Design the piece that ends the travel of a foot-operated shaft at 45° each way. Two identical pieces sit side by side on every shaft, so 120,000 are needed a year.

- Shaft: 8 mm square, corners rounded 0.5 mm. At off, two of its flats are level.
- Together the two may take up 5 mm of its length.
- Two fixed nylon lugs stand above and below the shaft, from 9 mm radius outward. Each is a 90° wedge pointing at the axis. Its faces lie in planes that pass 4 mm from the axis.
- The surrounding wall is at 13 mm radius.
- A stamping foot puts 3 N m on the shaft. Average pressure on the lugs should stay under 15 MPa.
- At off, the piece stands midway between the lugs.

The nylon decides the size, since steel of any useful thickness is strong enough. Two arms, 8 mm wide, lie flat against opposite lugs at 45°, so the shaft is turned back by a pair of forces and isn't pushed sideways. Their ends lie 12 mm from the axis, and their rounded corners swing at 12.4 mm, 0.6 mm short of the wall.

Each arm touches its lug over about 2.9 mm at a mean lever of 9.5 mm. The load is 3,000 / (2 × 9.5) = 158 N a side, and across both plates 158 / (2.9 × 5) = 11 MPa on average. A single plate would press twice as hard, which is over the limit.

Mild steel, 2.5 mm thick, is pierced and blanked, then tumbled and zinc plated. The hub is widened round the 8.15 mm square hole, so that at the hole's corners the web is still about as wide as the strip is thick. Outer corners are rounded to 1 mm.

CAD program (OpenSCAD, mm):

```openscad
// Stop plate.

$fn = 96;

PLAY = 0.15;  // in all, between the shaft and its hole
SQUARE = 8;
SQUARE_R = 0.5;

// stop plate
ARM_L = 12;
ARM_W = 8;
ARM_ROOT = 7.5;
ARM = 2.5;
ARM_R = 1;

module square_hole() {
    offset(r = SQUARE_R)
        offset(delta = -SQUARE_R)
            square(SQUARE + PLAY, center = true);
}

// Corners of the stop plate: two arms on a hub.
function stop_outline() =
    let (
        quarter = [[ARM_L, ARM_W / 2], [ARM_ROOT, ARM_W / 2], [ARM_W / 2, ARM_ROOT]],
        half = concat(quarter, [for (i = [2:-1:0]) [-quarter[i][0], quarter[i][1]]])
    )
    concat(half, [for (p = half) -p]);

module plate() {
    linear_extrude(height = ARM)
        difference() {
            // rounds the outer and the inner corners
            offset(r = ARM_R)
                offset(r = -2 * ARM_R)
                    offset(delta = ARM_R)
                        polygon(stop_outline());
            square_hole();
        }
}

plate();
```
